- Datum: rear face of a strain-wave gear's fixed rim, z = 0, plus away from the gear; angles seen from the gear.
- Job: hold a robot joint's stator and front shaft bearing, and press that rim against the main bearing.
- Fixed rim: flat from 56.4 mm outward; inside the gear, 50.4 mm is free to z = -7.3.
- Main bearing: twelve M3 threads on a 63 mm circle from 15°, 4 kN per screw, heads 5.5 mm. Its 68.8 mm skirt reaches z = 1.5.
- Stator: 52 mm, z = 7 to 26, 1.3 N m; groove 2.05 mm wide at 240° for setting its angle. Winding from z = 4.
- Shaft bearing: 32 mm outside, z = -0.8 to 3.2.
- Shaft seal: for a 28 mm bore, z = -3.5 to -0.8, on a 24 mm shaft.
- Rear cover: 52 mm spigot, z = 33.5 to 38.5; three M2 threads at z = 36 from 0°.
- Gear grease stays in front. Winding up to 120 °C.
- Surrounding bore 70 mm; 2,000 a year.

Nearly every surface is round and shares one axis, so the housing is turned from 7075-T6 and then drilled. The stator bore and the bearing seat both open to the rear and can be cut in one clamping, which keeps the air gap even.

The flange is 3 mm thick and centres in the skirt at 68.78 mm. An M3 cap head bears only out to about 5.07 mm, so round the 3.2 mm hole 4 kN rests on 12.1 mm², or 329 MPa. That is 19% over the yield of 6061-T6, about 276 MPa: a flange of that alloy would give under the heads, and the screws would lose preload. Hence 7075-T6, which yields at about 500 MPa, and at 100 °C still at about 450 MPa.

The tube is 56 mm outside, which leaves a 2 mm wall round the stator and 0.75 mm to the screw heads. The stator stops on a 1 mm step and is bonded. A 2 mm dowel through the wall enters its groove.

The bearing is bonded too, because warm aluminium grows away from steel. A boss in front holds the shaft seal, and a groove 1 mm wide at 58 mm takes an O-ring against the rim, inside the screws.

The part in OpenSCAD (millimetres):

```openscad
// Large motor housing, of aluminium 7075-T6. Here Z points toward the gear, and the rim's rear face lies at z = -18: the brief's z is -18 - z.

$fn = 180;
eps = 0.01;

SLIP = 0.03;
PRESS = 0.02;
EASY = 0.02;
CLEAR_M2 = 2.4;  // ISO 273
HAT_T = 1.5;
HOUSING_FLANGE_T = 3;
BEARING_W = 4;
SPIGOT = 5;
SKIRT = 0.6;
HAT_GLAND = [1, 0.55];
STATOR_PIN = [2, 6];
STATOR_PIN_AT = 240;

gear = 70;
ring = 16.5;
screw = 3;
gear_screws = [12, 15];
gear_circle = 63;
housing = 56;
stator = 52;
stack = 19;
shaft = 25;
bearing = 32;

// The levels of the stack, from the gear back to the cover
face = -ring - HAT_T;
pilot = gear - 2 * SKIRT;
hat_seal = gear_circle - screw - 2;
track = shaft - 1;
wall_z = face - 3.2;
seal_z = wall_z + BEARING_W;
stack_front = face - 7;
stack_back = stack_front - stack;
rear_z = stack_back - 7.5;
wall = (housing - stator) / 2;

function steps(count, start = 0) = [for (k = [0 : count - 1]) start + k * 360 / count];

function toward(a, b, d) = a + d * (b - a) / norm(b - a);

// A closed profile with its chamfers: a third number at a corner is the chamfer's size.
function broken(profile) =
    let (n = len(profile), corners = [for (p = profile) [p[0], p[1]]])
    [for (k = [0 : n - 1])
        each len(profile[k]) > 2
            ? [for (i = [k + n - 1, k + 1]) toward(corners[k], corners[i % n], profile[k][2])]
            : [corners[k]]];

module on_circle(d, z, angles) {
    for (angle = angles)
        rotate([0, 0, angle]) translate([d / 2, 0, z]) children();
}

module radially(d, z, angles) {
    on_circle(d, z, angles) rotate([0, 90, 0]) children();
}

// Revolves a closed profile of (radius, z) about the Z axis.
module turned(profile) {
    rotate_extrude() polygon(broken(profile));
}

module ring(inner, outer, z0, z1) {
    turned([[inner / 2, z0], [outer / 2, z0], [outer / 2, z1], [inner / 2, z1]]);
}

// A through hole with its origin in the mouth and Z out of the metal.
module hole(d, depth) {
    over = 1.5;
    translate([0, 0, -depth - 0.3]) cylinder(d = d, h = depth + 0.3 + over);
}

// Outside from the seal's boss over the flange, which pilots in the main bearing's skirt, to the open end; then inside: stator seat, bearing seat, seal recess.
module motor_housing_body() {
    track_r = track / 2;
    stator_r = (stator + SLIP) / 2;
    seat = (bearing + SLIP) / 2;
    flange = (pilot - EASY) / 2;
    boss = bearing / 2 + 3;
    front = seal_z + 3.5;
    back = face - HOUSING_FLANGE_T;
    end = rear_z - SPIGOT;
    turned([
        [boss, front, 0.5], [boss, face],
        [flange, face, 0.3], [flange, back, 0.1],
        [housing / 2, back], [housing / 2, end, 0.2],
        [stator_r, end, 0.4], [stator_r, stack_front],
        [stator_r - 1, stack_front], [stator_r - 1, wall_z],
        [seat, wall_z, 0.3], [seat, seal_z],
        [track_r + 2, seal_z, 0.3], [track_r + 2, front - 0.8],
        [track_r + 0.3, front - 0.8], [track_r + 0.3, front]
    ]);
}

module motor_housing_holes() {
    // gear bolts
    on_circle(gear_circle, face, steps(gear_screws[0], gear_screws[1]))
        hole(screw + 0.2, HOUSING_FLANGE_T);
    // rear screws
    radially(housing, rear_z - SPIGOT / 2, steps(3))
        hole(CLEAR_M2, wall);
    // clocking pin of the stator
    radially(housing, stack_front - stack / 2, [STATOR_PIN_AT])
        hole(STATOR_PIN[0] - PRESS, wall);
}

difference() {
    motor_housing_body();
    ring(hat_seal - HAT_GLAND[0], hat_seal + HAT_GLAND[0], face - HAT_GLAND[1], face + eps);
    motor_housing_holes();
}
```
